The catch box of a fly trap is emptied through a round hole in its floor. This piece closes the hole. It must hold when the box is shaken or washed, yet come out with bare fingers at 25 N or less, many hundreds of times.

Measure from the floor's underside, up positive. The hole is 20.6 mm across, in a hard, brittle clear plastic 1.5 mm thick. The table is 3 mm below, and nothing may touch it. Inside the box there is plenty of height. Users should find the piece at a glance. It meets sugar water, washing-up liquid and warm water. We make 200,000 a year.

The floor is brittle, so the stopper has to be the piece that gives. LDPE is soft, stands washing and is easily coloured red; it is injection moulded as a hollow cap with a skin of about 1.1 mm.

The body fills the 20.6 mm hole and tapers slightly over its 10 mm height, with a rounded top to find the hole. Two nibs stand 0.35 mm proud just above the floor. Their undersides slope at 30° to the axis, so a pull squeezes the wall inward and does not lock it. About 12 N should do, which a test must confirm. Slides in the mould form these undersides.

A 24 mm flange gives the grip. A shoulder 1 mm inside its edge rests on the floor and leaves a 0.9 mm gap for a fingernail. The whole hangs 0.9 + 1.1 = 2 mm down, so 1 mm is left above the table.

The part in CadQuery (millimetres):

```python
"""Stopper."""

import math
import cadquery as cq

WALL = 1.5
STOPPER_D = 20.6
STOPPER_H = 10
FLANGE_D = 24
NIB, NIB_RAMP, NAIL_GAP = 0.35, 30, 0.9  # catch on the stopper, and room for a fingernail over its flange


def turned(*points, arc=360):
    """A section (r, z) revolved about z; a part turn is centred on +x."""
    body = cq.Workplane("XZ").polyline(points).close().revolve(arc, (0, 0, 0), (0, 1, 0))
    return body.rotate((0, 0, 0), (0, 0, 1), -arc / 2) if arc < 360 else body


r, skin, flange = STOPPER_D / 2, 1.1, FLANGE_D / 2
crest = WALL + NIB / math.tan(math.radians(NIB_RAMP))

stopper = turned(
    (r - skin, -NAIL_GAP - skin), (flange, -NAIL_GAP - skin), (flange, -NAIL_GAP), (flange - 1, -NAIL_GAP), (flange - 1, 0), (r, 0), (r, WALL),
    (r - 0.15, STOPPER_H), (0, STOPPER_H), (0, STOPPER_H - skin), (r - skin - 0.15, STOPPER_H - skin),
)
stopper = stopper.faces("<Z").edges(cq.selectors.RadiusNthSelector(-1)).fillet(0.5)
stopper = stopper.faces(">Z").edges().fillet(2.5)
stopper = stopper.edges(cq.selectors.NearestToPointSelector((0, 0, STOPPER_H - skin))).fillet(1.4)

# nibs that click over the box's floor, ramped so that it pulls out again
nib = turned((r - 0.5, WALL), (r, WALL), (r + NIB, crest), (r + NIB, crest + 0.3), (r - 0.5, WALL + 4.5), arc=24)
stopper = stopper.union(nib).union(nib.rotate((0, 0, 0), (0, 0, 1), 180))

result = stopper
```
